- Closes the magnetic circuit behind the magnets of a small outrunner motor that spins at 33,300 rpm unloaded on 22.2 V.
- Inside it: 14 arc magnets (N52H), 6.5 mm tall and 19° wide each, glued in. Their outer faces lie on a 26.94 mm circle, and a 0.15 mm air gap separates them from the stator.
- Around it: an aluminium bell, 30.8 mm outside above its tapered rim, bored to suit but keeping at least 0.7 mm of wall there. The ring must centre itself in it and stay tight at 80 °C.
- Height datum is the bell's inner shoulder, which the ring meets. The bell's rim is 8.7 mm below; the magnets run from 0.6 mm above to 5.9 mm below.
- Open to damp air and grit.
- Four motors a craft, 6,000 rings a year.

Aluminium carries no flux, so the bell needs a steel liner, and every gram of it spins. Mild steel S235 saturates late and turns easily.

The bore is 27 mm, which leaves 0.03 mm all round for glue. The outside is 29.2 mm, so the wall is 1.1 mm. The ring is 8.2 mm tall, 2.3 mm longer than the magnets at the open end, which gives the flux more steel to spread into. I estimate just under 1.7 T in it, to be tested on the first motors.

For the press fit the bell is bored to 29.15 mm. From 20 to 80 °C aluminium outgrows steel by 11e-6 × 60 × 29.2 = 0.02 mm, so 0.03 mm of the nominal 0.05 mm grip remains. The outside is held to +0.02/0 for that reason. I ask the bell's designer to hold its bore to +0.02/0 as well: the largest bore, 29.17 mm, on the smallest ring then still leaves 0.03 - 0.02 = 0.01 mm of grip at 80 °C.

A 0.3 mm chamfer at the upper outer edge starts the ring straight. The steel is blackened without oil, which would spoil the glue. That alone holds off little rust in damp air, so a thin coat of lacquer is brushed on the steel that is still bare once the magnets are in. It stays off the magnets' inner faces, which have only the 0.15 mm air gap, and goes on before the rotor is balanced.

CAD program (CadQuery, mm):

```python
"""Flux ring. z = 0 is its lower, open end; its top, at z = 8.2, meets the bell's inner shoulder.
Blackened without oil; the steel still bare once the magnets are glued in is lacquered."""

import cadquery as cq

EDGE_BREAK = 0.3
STATOR_D = 25
AIR_GAP = 0.15
MAGNET_T = 0.85
RING_BORE = STATOR_D + 2 * (AIR_GAP + MAGNET_T)
RING_D = 29.2  # +0.02/0, for the press fit in the bell's bore of 29.15 +0.02/0
RING_H = 8.2

result = (
    cq.Workplane("XY")
    .circle(RING_D / 2)
    .extrude(RING_H)
    .faces(">Z")
    .chamfer(EDGE_BREAK)
    .faces(">Z")
    .workplane()
    .hole(RING_BORE)
)
```
